- Carries a belt pulley's rotation through the cheek of a robot's fork to a mitre gear in the wrist.
- Datum: the cheek's outer face; minus is inward.
- Mitre gear: bore 8, back of hub at −26, face end at about −39, M4 set screw at −30.5.
- Bearing 12 × 21 × 5 at −21.5 to −16.5. Its outer ring is stopped on the outward side.
- Lip seal for a 10 mm shaft at −7 to −3.
- Bearing 10 × 19 × 5 at −2 to +3.
- Pulley: bore 8, from +3 to +12.5, M3 set screw at +8.6.
- Both bearings are fitted from the pulley end.
- 0.7 N m at peak, 4,200 rpm, reversing. The gear pushes outward.
- Grease inside, dry belt outside.
- 300 shafts a year.

Everything is fitted from the pulley end except the gear, so the shaft steps down that way: a 14 mm collar, then 12, 10 and 8 mm. The 12 mm bearing passes over the 10 mm seal track without touching it.

Torque is small. At 0.7 N m the 8 mm ends see under 10 MPa in torsion, even across their flats, so wear decides the material. The lip rubs at π × 0.01 × 4,200 / 60 = 2.2 m/s. C45 can be hardened just there and ground.

The collar runs from −26 to −21.5. The gear's hub stands against one face and the inner bearing against the other, so the gear's push goes through the collar into the stopped bearing.

Each ground seat begins with a cone 0.3 mm deep and 0.9 long, to start the rings straight. Flats 3.5 mm from the axis take the set screws, and the burrs these raise stay below the round surface, so gear and pulley come off again.

The part in CadQuery (millimetres):

```python
"""Cross shaft."""

import cadquery as cq

SMALL_GRIP = 0.002
B6800 = (10, 19, 5)
B6801 = (12, 21, 5)
SHAFT_FLAT = 3.5
MITRE_BACK = 21
FORK_SIDE = 47
HOLDER_FLANGE = 3
WRIST_BEARING_Y = -23.5  # inner face of the bearing on which the wrist turns, on the twist side's holder
HOLDER_LAND = -WRIST_BEARING_Y - FORK_SIDE + 2 + B6801[2]
PULLEY_LENGTH = 9.5
SHAFT_END, SHAFT_COLLAR, SHAFT_CONE = HOLDER_FLANGE + PULLEY_LENGTH, 14, (0.3, 0.9)  # the lead-in of a ground seat: depth and length


def input_seats(land):
    """The inner bearing's seat is the larger, so that no ring is pushed over the seal's track, which is hardened. The seats are j5 and the bearings C3, so these keep their play."""
    step = land + SHAFT_CONE[1]
    return (B6801[0] + SMALL_GRIP, land - B6801[2], step), (B6800[0] + SMALL_GRIP, step, HOLDER_FLANGE - 0.3)


CROSS_STUB = (8 - FORK_SIDE, MITRE_BACK - FORK_SIDE)
CROSS_SEATS = input_seats(HOLDER_LAND)
CROSS_SHAFT_FLATS = [(CROSS_STUB[0], CROSS_STUB[1] - 1), (HOLDER_FLANGE + 2, SHAFT_END)]

(inner_d, inner_start, step), (outer_d, _, seat_end) = CROSS_SEATS
depth, length = SHAFT_CONE
start, stub_end = CROSS_STUB

# A stack of diameters with a chamfer at each end, and a cone at the open end of each ground seat.
profile = [
    (0, start),
    (4 - 0.4, start),
    (4, start + 0.4),
    (4, stub_end),
    (SHAFT_COLLAR / 2, stub_end),
    (SHAFT_COLLAR / 2, inner_start),
    (inner_d / 2, inner_start),
    (inner_d / 2, step - length),
    (inner_d / 2 - depth, step),
    (outer_d / 2, step),
    (outer_d / 2, seat_end - length),
    (outer_d / 2 - depth, seat_end),
    (4, seat_end),
    (4, SHAFT_END - 0.4),
    (4 - 0.4, SHAFT_END),
    (0, SHAFT_END),
]

piece = cq.Workplane("XZ").polyline(profile).close().revolve(360, (0, 0), (0, 1))

for start, end in CROSS_SHAFT_FLATS:
    piece = piece.cut(
        cq.Workplane("XY", origin=(SHAFT_FLAT, -5, start)).box(6 - SHAFT_FLAT, 10, end - start, centered=False)
    )

result = piece
```
